- Front half of a dry box for an underwater camera's tilt motor; it lets the shaft out to the sea.
- Datum: shaft axis and the gear motor's face; outboard is positive.
- Motor: on a 3 mm plate, 68 × 62, centred 11 above the shaft, with M4 holes 40 × 51 apart. Its screw heads stand 4 proud, 48 × 30 apart.
- Shaft: 15 diameter. A 20 collar ends at 17, then comes a 15 × 32 × 9 bearing; an O-ring sits at 31.5. A set screw at 10 is tightened from the side.
- Camera head: starts beyond 35.
- Arm: its top is 58 below the shaft, with two M6 screws 24 apart at 19.
- Cover: closes the inboard side, 160 × 92, from 120 above to 40 below the shaft. Its rim is 14 wide and takes six M4 screws, 71 apart in two rows 82 apart.
- A plug socket, 22 × 9 × 14, with two M3 screws 30 apart, needs room above the motor's plate.
- Anode: zinc, on an M5 stud 6 long, screwed into the flank; it needs bare metal.
- 1.0 MPa outside. Six a year. All in mm.

Bearing, seal and motor must share one axis, so I mill the body from a 6061-T6 block and cut the pockets, bearing seat and shaft bore in one set-up. Hard anodising protects it, and a zinc anode guards it where the coat is scratched; the anode's M5 thread is masked and stays bare. So does the bearing seat, which the coat would narrow by up to 0.05 mm.

A 60 × 40 recess clears the collar and the motor's screw heads. Above it a hollow of 48 × 56 holds the socket and leaves a 10 mm floor, which sees under 10 MPa at depth.

The bearing goes in from the dry side. The sea pushes the shaft back that way with 1.0 MPa × 177 mm² = 177 N, but the bearing's press fits, on the shaft and by 0.02 mm in this body, need not hold it alone: the camera head, pinned to the shaft, bears on the body's outer face through a plastic washer. Beyond the bearing a 30 degree ramp leads the O-ring into the 15.1 mm bore uncut.

The cover's O-ring lies in a face groove 1.55 deep for a 2 mm cord. A threaded hole in the flank reaches the set screw and later serves for the vacuum test. The foot is solid, with two M6 threads.

The part in CadQuery (millimetres):

```python
"""Tilt body. z runs outboard along the shaft from the gear motor's face, and x points down."""

import math
import cadquery as cq

PITCH = {3: 0.5, 4: 0.7, 5: 0.8, 6: 1}
LEAD_IN = 0.5  # chamfer on spigots and bores
RING_RAMP, RING_RAMP_L = 30, 2  # angle and length of the cone that leads an O-ring into its bore
RING_FLARE = RING_RAMP_L * math.tan(math.radians(RING_RAMP))
GRIP = 0.02
SHEET = 3.04
ARM_TOP = 812
TILT_BEARING = (15, 32, 9, 20.4)
SHAFT_D = 15
TILT_Z = 870
TILT_W, TILT_TOP, TILT_BODY_END, TILT_ROUND = 92, -120, 35, 8
TILT_FOOT = TILT_Z - ARM_TOP
TILT_COVER_END = 40
TILT_WALL = 14
TILT_RECESS, TILT_RECESS_END, TILT_HOLLOW, TILT_HOLLOW_DEPTH = (60, 40, 6.5), 17, (48, 56, 6.5), 22
TILT_GROOVE = (2, 2.7, 1.55)  # cord, width, depth
TILT_RING_IN = 10.5
TILT_SCREW_IN = 5
TILT_SOCKET_SCREW = 15
TILT_SOCKET_AT = (-78, 21.5)
TILT_FOOT_BOLT = 12
GEARBOX_X = -11
MOTOR_PLATE_HOLES = (40, 51)
TILT_SET_AT = 10
TILT_RELIEF_D = 25
ACCESS, ACCESS_DRILL = 8, 6.8  # the set screw goes in through this hole, which also serves the vacuum test
BUTTON_STUD = 5
BUTTON_STUD_L = 6
SIDES = (-1, 1)


def grid(length, width, x=0):
    return [(x + i * length / 2, j * width / 2) for i in SIDES for j in SIDES]


def blind_thread(part, place, points, size, depth):
    """A tapped hole, drilled three pitches deeper than its thread."""
    return (
        part.copyWorkplane(cq.Workplane(place))
        .pushPoints(points)
        .hole(size, depth)
        .pushPoints(points)
        .hole(size - PITCH[size], depth + 3 * PITCH[size])
    )


def anode_thread(part, place):
    """Left bare when the piece is anodised, so that the anode's stud makes contact."""
    return blind_thread(part, place, [(0, 0)], BUTTON_STUD, BUTTON_STUD_L + 1.5)


def rounded_block(length, width, corner, x, height):
    """A block with round upright edges, centred on x, that stands on the sheet's plane."""
    return (
        cq.Workplane("XY", origin=(x, 0, SHEET))
        .box(length, width, height, centered=(True, True, False))
        .edges("|Z")
        .fillet(corner)
    )


def seal_track(path, width, x, depth):
    """A face groove round a rounded rectangle."""
    outer = rounded_block(path[0] + width, path[1] + width, path[2] + width / 2, x, depth)
    inner = rounded_block(path[0] - width, path[1] - width, path[2] - width / 2, x, depth)
    return outer.cut(inner)


TILT_FEET_Z = (SHEET + TILT_BODY_END) / 2
TILT_SEAT_D = TILT_BEARING[1] - GRIP
TILT_COVER_H, TILT_COVER_X = TILT_COVER_END - TILT_TOP, (TILT_COVER_END + TILT_TOP) / 2
TILT_RING = (TILT_COVER_H - 2 * TILT_RING_IN - 2, TILT_W - 2 * TILT_RING_IN - 2, TILT_ROUND + 2.5)
TILT_SCREWS = [(TILT_COVER_X + k * (TILT_COVER_H / 2 - 9), side * (TILT_W / 2 - TILT_SCREW_IN)) for k in (-1, 0, 1) for side in SIDES]
TILT_FACE = cq.Plane((0, 0, SHEET), (1, 0, 0), (0, 0, -1))
TILT_ACCESS = cq.Plane((0, TILT_W / 2, TILT_SET_AT), (1, 0, 0), (0, 1, 0))
TILT_ANODE = cq.Plane((0, -TILT_W / 2, TILT_FEET_Z), (1, 0, 0), (0, -1, 0))
TILT_SOCKET_PLACE = cq.Plane((*TILT_SOCKET_AT, SHEET + TILT_HOLLOW_DEPTH), (1, 0, 0), (0, 0, -1))
TILT_SOCKET_SCREWS = [(side * TILT_SOCKET_SCREW, 0) for side in SIDES]
TILT_FOOT_PLACE = cq.Plane((TILT_FOOT, 0, TILT_FEET_Z), (0, 1, 0), (1, 0, 0))

bearing_end = TILT_RECESS_END + TILT_BEARING[2]
seat_r, relief_r, shaft_r = TILT_SEAT_D / 2, TILT_RELIEF_D / 2, (SHAFT_D + 0.1) / 2

# bearing seat, relief, ring ramp and shaft hole
shaft_bore = (
    cq.Workplane("XZ")
    .polyline([
        (0, TILT_RECESS_END),
        (seat_r + LEAD_IN, TILT_RECESS_END),
        (seat_r, TILT_RECESS_END + LEAD_IN),
        (seat_r, bearing_end),
        (relief_r, bearing_end),
        (relief_r, bearing_end + 1),
        (shaft_r + RING_FLARE, bearing_end + 1),
        (shaft_r, bearing_end + 1 + RING_RAMP_L),
        (shaft_r, TILT_BODY_END),
        (0, TILT_BODY_END),
    ])
    .close()
    .revolve(360, (0, 0), (0, 1))
)

hollow_x = TILT_TOP + TILT_WALL + 4 + TILT_HOLLOW[0] / 2
body = (
    rounded_block(TILT_FOOT - TILT_TOP, TILT_W, TILT_ROUND, (TILT_FOOT + TILT_TOP) / 2, TILT_BODY_END - SHEET)
    .cut(rounded_block(*TILT_RECESS, GEARBOX_X, TILT_RECESS_END - SHEET))
    .cut(rounded_block(*TILT_HOLLOW, hollow_x, TILT_HOLLOW_DEPTH))
    .cut(shaft_bore)
    .cut(seal_track(TILT_RING, TILT_GROOVE[1], TILT_COVER_X, TILT_GROOVE[2]))
)
body = blind_thread(body, TILT_FACE, TILT_SCREWS + grid(*MOTOR_PLATE_HOLES, GEARBOX_X), 4, 11)
body = blind_thread(body, TILT_SOCKET_PLACE, TILT_SOCKET_SCREWS, 3, 5)
body = blind_thread(body, TILT_FOOT_PLACE, [(side * TILT_FOOT_BOLT, 0) for side in SIDES], 6, 17)
body = (
    body.copyWorkplane(cq.Workplane(TILT_ACCESS))
    .pushPoints([(0, 0)])
    .hole(ACCESS, 10)
    .pushPoints([(0, 0)])
    .hole(ACCESS_DRILL, (TILT_W - TILT_RECESS[1]) / 2)
)
body = anode_thread(body, TILT_ANODE)

result = body
```
